Needed: 600,000 nuts a year, six for each toy robot kit. They sit behind card panels, some deep inside a carton where a child can only push them into place and back them with a finger.

- Datum: the card's far face, z = 0. The card is 1 mm thick, and the nut comes from the other side.
- The card has a hole of 7.2 x 8.2 mm with 3 mm corner radii.
- The bolt arrives from the far side. Its thread is right-hand, 5 mm across, 1.5 mm pitch and 0.5 mm deep, and reaches 6.5 to 6.7 mm past the datum.
- The nut must not turn while the bolt is driven, and the joint must grip the card.
- Behind the card, 18 mm is free.
- Loads are light: links of about 11 g and a 281 g toy. Indoors, dry.

Since nobody can hold the nut with a tool, the card has to. A spigot 8 mm across, with flats 7 mm apart, drops into the 7.2 x 8.2 mm hole and keeps the nut from turning. It ends 0.1 mm short of the card's far face, so the joint closes on the card before it reaches the spigot.

The nut is moulded in ABS, thread included. A threaded core forms the thread, and the mould's own drive unscrews it before the nut is ejected, as 600,000 loose cores a year are too many to unscrew by hand. The bar in the head keeps the nut from turning meanwhile. The hole's floor lies 7.1 mm from the datum, so the longest bolt stops 0.4 mm before it. The thread is 0.3 mm larger than the bolt's, and a child can start it without seeing it.

Behind the card, a collar about 14.3 mm across spreads the clamping force. The head is 18 mm across and stands 8 mm behind the card, easy to find with a fingertip. It is a cup with a bar across, round a central threaded boss, which keeps the sections thin.

The part in build123d (millimetres):

```python
"""Cap nut. Clamps a card that lies from z = 0, and is keyed in it; its spigot is a little shorter than that is thick."""

from functools import cache
from math import ceil, radians, tan
from build123d import *

CARD = 1.0  # board of the box, legs, arms and antenna
SLIP = 0.1  # between two layers of board, and in a slip fit
DRAFT = 0.6
WALL = 1.5
THREAD_D, THREAD_PITCH, THREAD_H, THREAD_FLANK = 5, 1.5, 0.5, 30  # the kit's coarse right-hand thread, moulded on every bolt
THREAD_PLAY = 0.3  # an inner thread is this much larger, so that a bolt runs home freely
THREAD_L, THREAD_SPARE = 6.5, 0.6
THREAD_DEPTH = THREAD_L + THREAD_SPARE
HEAD_D, HEAD_H, COLLAR_D, COLLAR_H = 18, 4, 14.5, 4
JOURNAL_D = 8
SPIGOT_FLATS = 7
RIM_DRAFT = 1.2
BASE = (Align.CENTER, Align.CENTER, Align.MIN)
TOP = (Align.CENTER, Align.CENTER, Align.MAX)
OVER = Rot(180, 0, 0)


def slope(height, draft=DRAFT):
    return abs(height) * tan(radians(draft))


def block(xs, ys, z0, z1, mode=Mode.ADD, r=0, draft=DRAFT):
    """A rib or pocket with these sizes at z0, which narrows toward z1."""
    w, d = abs(xs[1] - xs[0]), abs(ys[1] - ys[0])
    with BuildPart(mode=Mode.PRIVATE) as rib:
        with BuildSketch():
            RectangleRounded(w, d, r) if r else Rectangle(w, d)
        extrude(amount=abs(z1 - z0), taper=draft)
    add(Pos(sum(xs) / 2, sum(ys) / 2, z0) * Rot(180 * (z1 < z0), 0, 0) * rib.part, mode=mode)


def post(at, d, z0, z1, mode=Mode.ADD, draft=DRAFT):
    """A boss or hole of diameter d at z0, which narrows toward z1."""
    with Locations(Pos(*at, z0) * Rot(180 * (z1 < z0), 0, 0)):
        if draft:
            Cone(d / 2, d / 2 - slope(z1 - z0, draft), abs(z1 - z0), align=BASE, mode=mode)
        else:
            Cylinder(d / 2, abs(z1 - z0), align=BASE, mode=mode)


@cache
def thread(play, start, end):
    """A threaded rod from this depth below z = 0 to that, its crest on +x at z = 0; with play, the core of an inner thread."""
    crest = (THREAD_D + play) / 2
    root = crest - THREAD_H
    gap = [(r, THREAD_PITCH / 4 + (r - root - THREAD_H / 2) * tan(radians(THREAD_FLANK))) for r in (root, crest + SLIP)]
    with BuildPart(mode=Mode.PRIVATE) as groove:
        with BuildSketch(Plane.XZ) as section:
            Polygon(*[(r, -h) for r, h in gap], *reversed(gap), align=None)
        sweep(section.sketch, path=Edge.make_helix(THREAD_PITCH, THREAD_PITCH, root), is_frenet=True)
    with BuildPart(mode=Mode.PRIVATE) as rod:
        with Locations(Pos(0, 0, -start) * Rot(0, 0, 90)):
            Cylinder(crest, end - start, align=TOP)
        for k in range(int(start / THREAD_PITCH) - 1, ceil(end / THREAD_PITCH) + 2):
            add(Pos(0, 0, (0.5 - k) * THREAD_PITCH) * groove.part, mode=Mode.SUBTRACT)
    return rod.part


def threaded_hole(datum, mouth, floor):
    """An inner thread between these depths below its bolt's datum. The bolt, once home, bears on its outer flanks."""
    bearing = THREAD_PLAY / 2 * tan(radians(THREAD_FLANK)) - 0.01
    with BuildPart(mode=Mode.PRIVATE) as core:
        add(Pos(0, 0, -bearing) * thread(THREAD_PLAY, mouth - bearing - 0.5, floor - bearing))
        post((0, 0), THREAD_D + THREAD_PLAY + 0.3, -mouth, -mouth - 0.8, draft=45)
    add(datum * core.part, mode=Mode.SUBTRACT)


def both(width, middle=0):
    return middle - width / 2, middle + width / 2


def grip_head(z):
    """The cupped head of a bolt or nut, from its collar's face at z, with a bar across for the fingers."""
    face = z + COLLAR_H + HEAD_H
    with BuildPart(mode=Mode.PRIVATE) as head:
        post((0, 0), HEAD_D, z + COLLAR_H, face, draft=0)
        rims = head.edges().filter_by(GeomType.CIRCLE).sort_by(Axis.Z)
        fillet(rims[0], 1)
        fillet(head.edges().filter_by(GeomType.CIRCLE).sort_by(Axis.Z)[-1], 1.3)
        post((0, 0), COLLAR_D, z + COLLAR_H, z, draft=RIM_DRAFT)
        post((0, 0), COLLAR_D, face, face - 2, Mode.SUBTRACT, 20)
        post((0, 0), COLLAR_D - 2 * WALL, face - 2, z + WALL, Mode.SUBTRACT, RIM_DRAFT)
        block(both(2), both(COLLAR_D - 0.6), z + WALL, face - 0.4)
    add(head.part)


def spigot_flats(z0, z1):
    for side in (-1, 1):
        block((side * SPIGOT_FLATS / 2, side * JOURNAL_D), both(JOURNAL_D), z0, z1, Mode.SUBTRACT, draft=0)


with BuildPart() as nut:
    grip_head(CARD)
    post((0, 0), JOURNAL_D, SLIP, CARD, draft=0)
    spigot_flats(0, CARD)
    post((0, 0), JOURNAL_D, CARD + WALL, THREAD_DEPTH + 1)
    threaded_hole(OVER, SLIP, THREAD_DEPTH)

result = nut.part
```
